- Job: support the cloth of a moth's forewing along its upper part, and show through it as a vein.
- Datum: the point near the root from which all veins fan out, in the plane of the wing's rim. This one runs at 29 degrees above the level.
- Root end: lies on the front of a steel plate whose outer edge is 215 mm from the datum and whose face is 1.7 mm in front of the rim's plane.
- On the way: rests on a brace 737 mm out, 0.9 mm behind the plane.
- Far end: meets the 8 mm rod of the rim 1,077 mm out, where the rim runs at 36 degrees to the rib.
- Gust load through the cloth: about 40 N, spread along it.
- The vein should fade toward the rim.
- 40 a year, for outdoor use.

Round rod gives the cloth a smooth line to lie on and needs only a saw. I use 6 mm S355, about 890 mm long, welded at root plate, brace and rim.

The longest free stretch is 522 mm, from root plate to brace. 40 N spread over the rod makes 1.5 N m there, and 21 mm³ of section gives 72 MPa against 355.

At the root the rod laps 38 mm over the plate, enough for a weld on both sides. The other end is mitred 55 degrees off square, to suit the near side of the curved rim, so it lies along the rim instead of touching it at a point.

Laid from the plate's face to the rim, the straight rod sinks 4.2 mm on its way out. That makes the vein fade without any bend.

The model, in CadQuery:

```python
"""Forewing rib A. The origin is the middle of its mitred end, at the rim; x runs along the rod toward the root."""

import math
import cadquery as cq

RIB_D = 6
length = 893
mitre = -55  # lies against the rim

slope = math.tan(math.radians(mitre))

stock = cq.Workplane("YZ", origin=(-RIB_D, 0, 0)).circle(RIB_D / 2).extrude(length + RIB_D)
mitred = (
    cq.Workplane("XY")
    .polyline([
        (-RIB_D * slope, -RIB_D),
        (length + RIB_D, -RIB_D),
        (length + RIB_D, RIB_D),
        (RIB_D * slope, RIB_D),
    ])
    .close()
    .extrude(RIB_D, both=True)
)

result = stock.intersect(mitred)
```
